Fitters lead a toothed belt onto its pulley, and try its tension, through a window in the case of a robot's wrist. In service the window must be closed to keep fingers and chips away from the belt.

The window lies in a flat, sloping face of the aluminium case. It is 38 mm wide with rounded ends. Two M4 threads, 9 mm deep, lie on a line across it, 25 mm either side of its middle. From that line the window reaches 32 mm one way and 30 mm the other. The face is 81 mm long and narrows from 90 to 62 mm, with 14 mm radii at its narrow end. Nothing presses on the cover. 50 a year.

A flat plate is enough, since the face is flat and carries no load. It is laser-cut from 3 mm 6061 and anodised. That is thick enough to lie flat under two screws, without a folded rim or a seal.

At 72 × 60 mm it overlaps the window by at least 4 mm lengthwise and by 11 mm at the sides, where the screws need the width. Square corners would still lie inside the face's rounded narrow end, but by only 1 mm. The 8 mm radii keep them over 3 mm inside and blunt, so no corner stands out to catch a sleeve.

The two 4.5 mm holes lie on the plate's middle line. That makes it symmetrical: it can go on either way round and either side up. With only two screws, a fitter has the window open quickly whenever the belt needs attention.

The model, in build123d:

```python
"""Belt cover."""

from functools import cache
from build123d import *

SIDES = (-1, 1)
CLEAR = {4: 4.5, 5: 5.5, 6: 6.6, 8: 9, 10: 11, 12: 13.5, 16: 18, 20: 22}
COVER = (72, 60)
COVER_T = 3
COVER_R = 8
COVER_HOLES = [(0, side * 25) for side in SIDES]


@cache
def make_belt_cover():
    with BuildPart() as cover:
        with BuildSketch():
            RectangleRounded(*COVER, COVER_R)
        extrude(amount=COVER_T)
        with Locations(*COVER_HOLES):
            Hole(CLEAR[4] / 2)
    return cover.part


result = make_belt_cover()
```
